- Ties an 8 kg laboratory sampler to the flat top of a chromatograph; 600 a year.
- Datum: the sampler's turret axis, at the plate's underside. x right, y back, mm.
- Below: four M5 screws at x = 98 and −179.5, y = 36 and 158. They vary ±3 sideways and are tightened from above.
- Above, the turret housing: four M5 screws from below, on a 35.5 radius at 45°, 135°, 225° and 315°.
- Above, the chassis: six M4 screws from above at (±86, 113), (±81, 60) and (±68, −108), reaching 4.2 into the plate.
- A hot inlet stands at (136, 0); keep 35 round it free.
- The edge that faces the inlet, at x = 76, has one M4 thread, 8 deep, at y = 9 and half the plate's thickness.
- Load: someone leans on the turret with 50 N, 540 above the plate.
- Hands touch the edges, and solvent may drip on them.

The underside must lie flat, so the housing's M5 heads are sunk into it. The countersinks are 2.85 mm deep; in 7.94 mm plate that leaves 5 mm under each head, and the M4 screws get full threads.

I laser-cut the outline from 6061-T6, then drill, tap and powder-coat it. The shape follows the screws: a wide strip behind reaches the four mounting screws, and a tongue 152 mm wide runs forward to y = −120 under the front chassis screws. The tongue also steadies the turret. A forward push of 50 × 540 = 27,000 N mm, over the 278 mm to the rear screws, pulls that pair with about 97 N. A backward push is worse: the plate tips about its rear edge, only 130 mm from the front screws, and pulls that pair with 27,000 / 130 = 208 N. That is 104 N a screw, or about 7 MPa in an M5's 14.2 mm², so they hold.

The slots are 13 × 6 mm, so an M5 screw can sit 4 mm either way. The nearest corner stays 41 mm from the inlet. Cut edges are chamfered 0.4 mm for the hands. One M4 thread sits in the tongue's right edge.

The part in build123d (millimetres):

```python
"""Mounting plate."""

from functools import cache
from math import cos, radians, sin, tan
from build123d import *

UP = (0, 0, 1)
RIGHT = (1, 0, 0)
STANDING, HANGING = (Align.CENTER, Align.CENTER, Align.MIN), (Align.CENTER, Align.CENTER, Align.MAX)
PITCH = {2.5: 0.45, 3: 0.5, 4: 0.7, 5: 0.8, 25: 1.5}
CLEAR = {2.5: 2.9, 3: 3.4, 4: 4.5, 5: 5.5}


def polar(r, angle):
    return (r * cos(radians(angle)), r * sin(radians(angle)))


def ring_of(r, *angles):
    return [polar(r, a) for a in angles]


def pair(*spots):
    """Each spot and its twin across the middle plane."""
    return [(side * x, *rest) for x, *rest in spots for side in (-1, 1)]


def at_z(spots, z):
    return [(x, y, z) for x, y in spots]


def slope(angle):
    return tan(radians(angle))


plate_t = 7.94
edge_break = 0.4  # on the cut edges that a hand meets
plate_left, plate_right, plate_front, plate_rear = -190, 108.5, 28, 166
tongue_half, tongue_front, plate_corner = 76, -120, 5
plate_slots = [(x, y) for x in (98, plate_left + 10.5) for y in (36, 158)]
plate_slot = (13, 6)  # the four M5 screws of the chromatograph's mounting kit
edge_hole, edge_thread = (tongue_half, 9, plate_t / 2), 8  # M4, in the edge that faces the inlet
spacer_spots = pair((86, 113), (81, 60), (68, -108))
housing_screws = ring_of(35.5, 45, 135, 225, 315)
sunk_head = (11.2, 3.1)


def seat(point, way=UP):
    """A place on a face that looks that way."""
    return Location(Plane(point, z_dir=way))


def holes(points, way, d, depth):
    with Locations(*[seat(p, way) for p in points]):
        Cylinder(d / 2, depth, align=HANGING, mode=Mode.SUBTRACT)


def tapped(points, way, d, depth):
    """Blind threads, drilled three pitches deeper."""
    holes(points, way, d, depth)
    holes(points, way, d - PITCH[d], depth + 3 * PITCH[d])


def posts(spots, r, z0, z1, lean=0.0, mode=Mode.ADD):
    """Round posts from z0, where their radius is r, up to z1; they widen upward by lean."""
    with Locations(*at_z(spots, z0)):
        if lean:
            Cone(r, r + (z1 - z0) * slope(lean), z1 - z0, align=STANDING, mode=mode)
        else:
            Cylinder(r, z1 - z0, align=STANDING, mode=mode)


def outline(points, plane=Plane.XY):
    """A closed outline; a third number rounds that corner."""
    with BuildSketch(plane) as sketch:
        corners = [p[:2] for p in points]
        area = sum(a[0] * b[1] - a[1] * b[0] for a, b in zip(corners, corners[1:] + corners[:1]))
        Polygon(*(corners if area > 0 else corners[::-1]), align=None)
        for x, y, *r in points:
            if r:
                fillet(sketch.vertices().sort_by_distance((x, y, 0))[0], r[0])
    return sketch.sketch


def through(spots, d, t):
    holes(at_z(spots, t), UP, d, t)


def slots(spots, size, angle=0):
    with BuildSketch() as sketch:
        with Locations(*spots):
            SlotOverall(*size, rotation=angle)
    return sketch.sketch


@cache
def make_mounting_plate():
    corners = [(plate_left, plate_rear), (plate_left, plate_front), (-tongue_half, plate_front), (-tongue_half, tongue_front),
               (tongue_half, tongue_front), (tongue_half, plate_front), (plate_right, plate_front), (plate_right, plate_rear)]
    with BuildPart() as plate:
        extrude(outline([(*c, plate_corner) for c in corners]), plate_t)
        extrude(slots(plate_slots, plate_slot), plate_t, mode=Mode.SUBTRACT)
        chamfer(plate.edges().filter_by(Plane.XY), edge_break)
        through(housing_screws, CLEAR[5], plate_t)
        posts(housing_screws, sunk_head[0] / 2, 0, (sunk_head[0] - CLEAR[5]) / 2, -45, Mode.SUBTRACT)
        through(spacer_spots, 4, plate_t)
        tapped([edge_hole], RIGHT, 4, edge_thread)
    return plate.part


result = make_mounting_plate()
```
